The middle leg of a three-phase transformer core carries the flux of one coil between two yokes. Datum: the leg's centre, with z up and y to the rear.

1. The yokes face each other at z = ±110 mm. Both are 60 mm high and 130 mm deep.
2. Each yoke is built of 92 equal packets of five sheets. Counted from the rear, the even packets have a V-notch at x = 0, 60 mm wide at the mouth and 30 mm deep. The odd packets are straight.
3. The coil's bore is 62 x 136 mm.
4. The coil works at 3 V a turn, 60 Hz. Keep the flux density below 1.7 T at 110% voltage.
5. Iron loss must be close to 1 W/kg at working flux.
6. 2,000 are needed a year.

Flux density sets the section. A leg of 60 x 130 mm, 96% steel, gives 3/(4.44 x 60 x 0.00749) = 1.50 T, and 1.65 T at 110% voltage. It also leaves 1 mm at each side of the coil's bore and 3 mm at front and back.

I choose grain-oriented strip, 0.27 mm thick, for its loss of about 1 W/kg. The grain runs up the leg. Strips are sheared from slit coil and stacked in packets of five, which needs no blanking die.

Every other packet ends in a 90° point, 30 mm high, that fills the yoke's notch. Its 45° edges let the flux turn into both arms of the yoke. The packets between end square at z = ±110 mm and butt against the straight yoke sheets. Each joint is therefore bridged by the steel of the next packet. The leg weighs about 13.5 kg.

CAD program (CadQuery, mm):

```python
"""Centre leg."""

import cadquery as cq

LEG_W = 60
STACK = 130
WINDOW_H = 220
LAMINATION = 0.27  # high-permeability strip, 1 W a kg at 1.5 T and 60 Hz
LAP_SHEETS, STACK_FILL = 5, 0.96  # the butt-lap joints change over every five sheets
PACKETS = round(STACK_FILL * STACK / (LAP_SHEETS * LAMINATION))
YOKE_RISE = (WINDOW_H + LEG_W) / 2


def packet_points(first):
    """Rear faces of every other packet of sheets. k counts from 0 at the rear, so first=1 gives the second, fourth and so on, which enter the yokes' V-notches."""
    return [(0, (0.5 - k / PACKETS) * STACK) for k in range(first, PACKETS, 2)]


# one packet of sheets, pointed at both ends
packet = (
    cq.Workplane("XZ")
    .polyline([
        (0, YOKE_RISE),
        (-LEG_W / 2, WINDOW_H / 2),
        (-LEG_W / 2, -WINDOW_H / 2),
        (0, -YOKE_RISE),
        (LEG_W / 2, -WINDOW_H / 2),
        (LEG_W / 2, WINDOW_H / 2),
    ])
    .close()
    .extrude(STACK / PACKETS)
)

leg = (
    cq.Workplane("XY")
    .box(LEG_W, STACK, WINDOW_H)
    .pushPoints(packet_points(1))
    .eachpoint(lambda loc: packet.val().moved(loc), combine=True)
)

result = leg
```
